Housing of a tilting rotary table. Datum: the table's axis on the machine's surface, level; x right, y back, z up, mm.

- Base: pads at z 12; pin 9.47 at y 44, z 22; cheek at x -49; lug x 34 to 45, 11 radius round the pin.
- M10 bolt enters the left side at y 17, z 22, 15 deep, pulling 10 kN.
- Table: rests at z 51; journal 79.97 down to z 45; bearing 17 x 35 x 10 at z 14 to 24, pulled up with 0.83 kN; gear 38 across, z 30 to 40.
- Crank sleeve 21.99 across, 26.9 beside the axis, z 33.5, heading 26 degrees right of front; collar 57 out. One key frees it. M5 keeping screw from below, 48 out.
- M5 table lock, radial, z 47; 6 mm press-in oiler.
- Tilted upright, it clears a nut at x 3, y 65, up to z 18.
- Keeps chips out; 2,000 a year.

One casting has to be bearing housing, gear case and hinge. Grey iron damps cutting and serves as the sliding face itself, and sand casting forms the cup round the gear.

The top face and the 80 mm journal bore are turned in one chucking, so they stay true to each other. The bearing seat opens downwards and is bored in a second setting, centred on that bore. The bearing goes in from below against a 4 mm shoulder, which takes the upward pull. At the lock screw about 11 mm of wall remains outside the journal, enough for its thread.

The sleeve runs in a 22 mm bore in a side boss. A 1.6 mm slit opens the boss, and one M5 socket screw from the top closes it. The sleeve fits closely, so the iron bends only a little.

The heel is notched for the base's lug and rounded about the pin. Upright, it would come down on the bolt's nut, so it has a pocket 24 wide. An oil groove in the top face leads from the oiler to a hole above the sleeve.

CAD program (CadQuery, mm):

```python
"""Body."""

import cadquery as cq
from math import asin, cos, degrees, radians, sin, tan

STOCK, DRAFT, CAST_FILLET = 2, 1, 3  # sand castings: machining stock, draft, root radius
LEAD_IN = 0.5
GRAVER, LINE_W = 60, 0.25  # graduations and index lines are fine vees: angle and width
LINE_DEEP = LINE_W / 2 / tan(radians(GRAVER / 2))
BASE_X = 3
PIVOT_Y = 44
PIVOT_Z = 22
PIN_D = 9.5
LUG_X = 34
LUG_PLAY = 0.8
SIDE_X = -49
ARC_R = 27
SCALE_ZERO = -10
BODY_Z, BODY_TOP, BODY_R, FRONT_Y, BODY_BEVEL = 12, 51, 52, -50.5, 0.7
CRANK_ANGLE, BOSS_FACE, BOSS_X, BOSS_BACK = 26, 57, 67, [(66, -16.5), (48, -12)]
RELIEF_ANGLE, RELIEF_AT, RELIEF_Z = 203, 49, 27  # flat with a ledge beside the table lock
MARK_ANGLE, MARK_R = 330, (51, 56)  # the table's scale is read here
POINTER_R = (44, 49)  # the tilt scale is read here
CAVITY_D, FLOOR_Z, FLOOR_FILLET, HEEL_Y = 75, 28, 10, 53
GUIDE_D, GUIDE_Z = 80, 43.5  # H7 bore in which the table's step runs; it takes the side load of cutter and lock
POCKET_Y, POCKET_Z, POCKET_W, POCKET_R = 47, 29, 24, 10  # upright, the back stud and its nut stand in this pocket of the heel
KNUCKLE_R, NOTCH_Y, NOTCH_Z, NOTCH_R = PIVOT_Z - BODY_Z, 25, 36, 6.5
BEARING_OD = 35
BEARING_W = 10
BEARING_Z = 14
SHOULDER_D = 31
BEARING_SEAT = BEARING_OD - 0.01
LOCK_ANGLE = 225
LOCK_Z = 47
OILER_ANGLE = 240
OILER_Z = 44.5
OILER_D = 6
OILER_L = 6
OIL_WAY = 2
OIL_DEEP = 7
OIL_AT = 44.2
OIL_GROOVE = 0.8
CLAMP_AT, CLAMP_CBORE, CLAMP_DEEP, CLAMP_L = (43, 48.5), 9.5, 6, 20  # across and along the crank
SLIT_W, SLIT_SAW, SLIT_EDGE, SLIT_END = 1.6, 63, 35.5, 40
MODULE = 1
TEETH = 36
WORM_PD = 16
WORM_AT = (MODULE * TEETH + WORM_PD) / 2
WORM_Z = 35
SLEEVE_D, ECCENTRIC, MESH_ANGLE, BORE_END = 22, 1.75, 120, -12  # turned back by MESH_ANGLE, the worm clears the teeth by 0.6
SLEEVE_AT, SLEEVE_Z = WORM_AT - ECCENTRIC * cos(radians(MESH_ANGLE)), WORM_Z - ECCENTRIC * sin(radians(MESH_ANGLE))
OIL_END = CRANK_ANGLE + 270 + degrees(asin(SLEEVE_AT / OIL_AT))  # the oil groove ends over the sleeve
KEEP_AT = 48
BOLT_D = 10
BOLT_PITCH = 1.5
BOLT_TAP = 18


def polar(radius, angle):
    return radius * cos(radians(angle)), radius * sin(radians(angle))


CRANK = cq.Plane((0, 0, 0), (*polar(1, CRANK_ANGLE), 0), (*polar(1, CRANK_ANGLE - 90), 0))  # x across the crank, y up, z out along it
PIVOT = cq.Plane((0, PIVOT_Y, PIVOT_Z), (0, -1, 0), (-1, 0, 0))  # x to the front, y up, z to the left


def crank_xy(across, along):
    return CRANK.toWorldCoords((across, 0, along)).toTuple()[:2]


def radial(angle, radius, z):
    """A plane that looks outward from the z axis."""
    return cq.Plane((*polar(radius, angle), z), (*polar(1, angle + 90), 0), (*polar(1, angle), 0))


def wall_radius(z):
    return BODY_R - (z - BODY_Z + STOCK) * tan(radians(DRAFT))


def turned(*outline):
    """A solid of revolution about z from (diameter, z) corners."""
    return cq.Workplane("XZ").polyline([(d / 2, z) for d, z in outline]).close().revolve(360, (0, 0), (0, 1))


def drilled(d, depth, point=140):
    """A blind hole down from z = 0, with the drill's point."""
    return turned((0, 0), (d, 0), (d, -depth), (0, -depth - d / 2 / tan(radians(point / 2))))


def tapped(d, pitch, depth):
    """A blind thread down from z = 0, drilled three pitches deeper."""
    core, end = d - pitch, -depth - 3 * pitch
    return turned((0, 0), (d, 0), (d, -depth), (core, -depth), (core, end), (0, end - core / 2 / tan(radians(70))))


def scribed(start, end):
    """An index line along x, sunk into z = 0."""
    return (
        cq.Workplane("YZ", origin=(start, 0, 0))
        .polyline([(0, -LINE_DEEP), (LINE_W, LINE_DEEP), (-LINE_W, LINE_DEEP)])
        .close()
        .extrude(end - start)
    )


def body_casting():
    front, face = FRONT_Y - STOCK - 0.5, BOSS_FACE + STOCK + 0.5
    c, s = polar(1, CRANK_ANGLE)
    boss = [(0, 0), (-24, -45.5), (-8, front), ((face + front * c) / s, front), (BOSS_X, (BOSS_X * s - face) / c), *BOSS_BACK, (0, 0)]
    side = LUG_X + STOCK + 0.5
    heel = [(-BODY_R, 0), (side, 0), (side, HEEL_Y), (-BODY_R, HEEL_Y), (-BODY_R, 0)]  # heel for the hinge
    plan = (
        cq.Sketch()
        .circle(BODY_R)
        .polygon(boss)
        .polygon(heel)
        .clean()
        .vertices()
        .filter(lambda v: v.X > LUG_X or v.Y > PIVOT_Y)
        .fillet(CAST_FILLET)
        .reset()
    )
    casting = (
        cq.Workplane("XY", origin=(0, 0, BODY_Z - STOCK))
        .placeSketch(plan)
        .extrude(BODY_TOP - BODY_Z + 2 * STOCK, taper=DRAFT)
    )
    rim = BODY_TOP + STOCK
    floor_d = CAVITY_D - 2 * (rim - FLOOR_Z) * tan(radians(1.5 * DRAFT))
    cavity = turned((0, rim), (CAVITY_D, rim), (floor_d, FLOOR_Z), (0, FLOOR_Z)).edges("<Z").fillet(FLOOR_FILLET)
    return casting.cut(cavity)


def machined(distance):
    """The room between bottom and top behind a face at y = -distance, with the face's edges broken."""
    return (
        cq.Workplane("XY", origin=(0, -distance, BODY_Z))
        .box(4 * BODY_R, 4 * BODY_R, BODY_TOP - BODY_Z, centered=(True, False, False))
        .faces("<Y")
        .edges("|X")
        .chamfer(BODY_BEVEL)
    )


body = (
    body_casting()
    .intersect(machined(-FRONT_Y))
    .intersect(machined(BOSS_FACE).rotate((0, 0, 0), (0, 0, 1), CRANK_ANGLE))
    .intersect(cq.Workplane("XY", origin=(SIDE_X, 0, 0)).box(4 * BODY_R, 4 * BODY_R, 4 * BODY_R, centered=(False, True, True)))
)
body = body.cut(
    cq.Workplane(radial(RELIEF_ANGLE, RELIEF_AT, RELIEF_Z)).box(BODY_R, BODY_TOP, 10, centered=(True, False, False))
)

# room for the base's lug
body = body.cut(
    cq.Workplane("XY", origin=(LUG_X - LUG_PLAY, NOTCH_Y, 0))
    .box(BODY_R, BODY_R, NOTCH_Z, centered=False)
    .edges("|Z")
    .fillet(NOTCH_R)
)

# knuckle
body = body.cut(
    cq.Workplane(PIVOT)
    .center(-KNUCKLE_R, -KNUCKLE_R)
    .rect(2 * KNUCKLE_R, 2 * KNUCKLE_R)
    .extrude(BODY_R, both=True)
    .cut(cq.Workplane(PIVOT).circle(KNUCKLE_R).extrude(BODY_R, both=True))
)
body = body.cut(cq.Workplane(PIVOT).circle(PIN_D / 2).extrude(BODY_R, both=True))

body = body.cut(
    cq.Workplane("XY", origin=(BASE_X, POCKET_Y, POCKET_Z))
    .box(POCKET_W, POCKET_W, BODY_TOP - POCKET_Z, centered=(True, False, False))
    .edges("|Z")
    .fillet(POCKET_R)
)
body = body.cut(
    turned((0, BODY_TOP), (GUIDE_D + 2 * LEAD_IN, BODY_TOP), (GUIDE_D, BODY_TOP - LEAD_IN), (GUIDE_D, GUIDE_Z), (0, GUIDE_Z))
)

seat_mouth = BEARING_OD + 2 * LEAD_IN
body = body.cut(
    turned(
        (0, BODY_Z),
        (seat_mouth, BODY_Z),
        (BEARING_SEAT, BODY_Z + (seat_mouth - BEARING_SEAT) / 2),
        (BEARING_SEAT, BEARING_Z + BEARING_W),
        (SHOULDER_D, BEARING_Z + BEARING_W),
        (SHOULDER_D, BODY_TOP),
        (0, BODY_TOP),
    )
)

body = body.copyWorkplane(
    cq.Workplane(CRANK).workplane(offset=BOSS_FACE).center(SLEEVE_AT, SLEEVE_Z)
).cskHole(SLEEVE_D, SLEEVE_D + 2 * LEAD_IN, 90, BOSS_FACE - BORE_END)
body = body.cut(
    cq.Workplane(cq.Plane((*crank_xy(SLIT_EDGE + SLIT_SAW / 2, BOSS_FACE), SLEEVE_Z), CRANK.zDir, (0, 0, 1)))
    .slot2D(2 * (BOSS_FACE - SLIT_END) + SLIT_SAW, SLIT_SAW)
    .extrude(SLIT_W / 2, both=True)
)

clamp = (*crank_xy(*CLAMP_AT), BODY_TOP)
body = body.copyWorkplane(cq.Workplane("XY", origin=clamp)).cboreHole(5.5, CLAMP_CBORE, CLAMP_DEEP, BODY_TOP - SLEEVE_Z)
body = body.cut(tapped(5, 0.8, CLAMP_DEEP + CLAMP_L + 2).translate(clamp))
body = body.cut(cq.Workplane("XY", origin=(*crank_xy(SLEEVE_AT, KEEP_AT), 0)).circle(5 / 2).extrude(SLEEVE_Z))  # M5

side = cq.Location(cq.Plane((SIDE_X, PIVOT_Y, PIVOT_Z), PIVOT.xDir, PIVOT.zDir))
body = body.cut(cq.Workplane(obj=tapped(BOLT_D, BOLT_PITCH, BOLT_TAP).translate((ARC_R, 0, 0)).val().moved(side)))
body = body.cut(cq.Workplane(obj=scribed(*POINTER_R).rotate((0, 0, 0), (0, 0, 1), SCALE_ZERO).val().moved(side)))
body = body.cut(scribed(*MARK_R).rotate((0, 0, 0), (0, 0, 1), MARK_ANGLE).translate((0, 0, BODY_TOP)))

body = body.cut(
    cq.Workplane(radial(LOCK_ANGLE, BODY_R, LOCK_Z)).circle(5 / 2).extrude(-(BODY_R - CAVITY_D / 2))
)  # M5
oiler = cq.Location(radial(OILER_ANGLE, wall_radius(OILER_Z) + 0.5, OILER_Z))
body = body.cut(cq.Workplane(obj=drilled(OILER_D, OILER_L + 1, 118).val().moved(oiler)))
for angle in (OILER_ANGLE, OIL_END):
    body = body.cut(drilled(OIL_WAY, OIL_DEEP).translate((*polar(OIL_AT, angle), BODY_TOP)))
body = body.cut(
    cq.Workplane("XZ")
    .polyline([(OIL_AT, BODY_TOP - OIL_GROOVE), (OIL_AT + OIL_GROOVE, BODY_TOP), (OIL_AT - OIL_GROOVE, BODY_TOP)])
    .close()
    .revolve(OIL_END - OILER_ANGLE, (0, 0), (0, 1))
    .rotate((0, 0, 0), (0, 0, 1), OILER_ANGLE)
)

result = body
```
